- Upper guide of a lifting ram in a handling machine.
- Ram: hard-chromed, 109.91 to 109.95 mm, sliding at up to 1 m/s over 350 mm.
- Housing, measured down from the bush's top face: a 126 mm recess 3 mm deep, then a 120 H7 bore 54 mm long. A grease way enters that bore 27 mm down, from one side.
- A wiper sits directly above.
- Side load while the ram slides: 2.0 kN, from any direction. The ram's drag, about 160 N, pulls the bush up as well as down.
- Greased by hand; scale and oil mist about.
- 300 needed each year.

Grease, a chromed shaft and a side load that wanders round the bore suit a plain bronze bush. It is turned from cast phosphor-bronze tube, with seat and bore in one chucking so that they run true.

The bush is 55 mm long. Less the grease groove, 52 mm of land carry 2,000 / (110 × 52) = 0.35 MPa. The seat is 120.08 js7, so it is always 0.03 to 0.10 mm tight in the housing, and this alone holds it against the drag. A 125 x 3 mm flange sets its depth.

Pressing closes the 5 mm wall, so the bore is turned oversize, to 110.07 H7. Grease fills a 3 mm groove round the outside, passes three 2.5 mm holes and spreads in a matching groove inside. The way in can so meet the bush at any angle.

The part in FreeCAD (millimetres):

```python
"""Guide bush, drawn upside down: z = 0 is its top face, and z runs down into the housing."""

from math import cos, radians, sin

import FreeCAD as App
import Part
from FreeCAD import Vector

EDGE = 0.5  # lead-in on bores, spigots and shaft ends
RAM_D = 110
BUSH_D = 120
BUSH_L = 55
BUSH_FLANGE = 3
BUSH_GROOVE_Z = 27
WIPER_D = 126


def about(size, middle=0):
    return (middle - size / 2, middle + size / 2)


BUSH_SEAT, BUSH_BORE, BUSH_GROOVE = BUSH_D + 0.08, RAM_D + 0.07, about(3, BUSH_GROOVE_Z)

flange_r = (WIPER_D - 1) / 2
seat_r = BUSH_SEAT / 2
bore_r = BUSH_BORE / 2
groove_r = (BUSH_D - 2) / 2
bore_groove_r = (RAM_D + 2) / 2
low, high = BUSH_GROOVE

# Half section (radius, z): up the outside, then down the bore
section = [
    (flange_r - EDGE, 0),
    (flange_r, EDGE),
    (flange_r, BUSH_FLANGE - EDGE),
    (flange_r - EDGE, BUSH_FLANGE),
    (seat_r, BUSH_FLANGE),
    (seat_r, low),
    (groove_r, low),
    (groove_r, high),
    (seat_r, high),
    (seat_r, BUSH_L - EDGE),
    (seat_r - EDGE, BUSH_L),
    (bore_r + EDGE, BUSH_L),
    (bore_r, BUSH_L - EDGE),
    (bore_r, high),
    (bore_groove_r, high),
    (bore_groove_r, low),
    (bore_r, low),
    (bore_r, EDGE),
    (bore_r + EDGE, 0),
]
points = [Vector(r, 0, z) for r, z in section]
profile = Part.Face(Part.makePolygon(points + points[:1]))
bush = profile.revolve(Vector(0, 0, 0), Vector(0, 0, 1), 360)

# Grease holes between the two grooves, each toward the axis
for angle in range(0, 360, 120):
    way = Vector(cos(radians(angle)), sin(radians(angle)), 0)
    spot = way * groove_r + Vector(0, 0, BUSH_GROOVE_Z)
    bush = bush.cut(Part.makeCylinder(2.5 / 2, 3.5, spot, way * -1))

result = bush
Part.show(result)
```
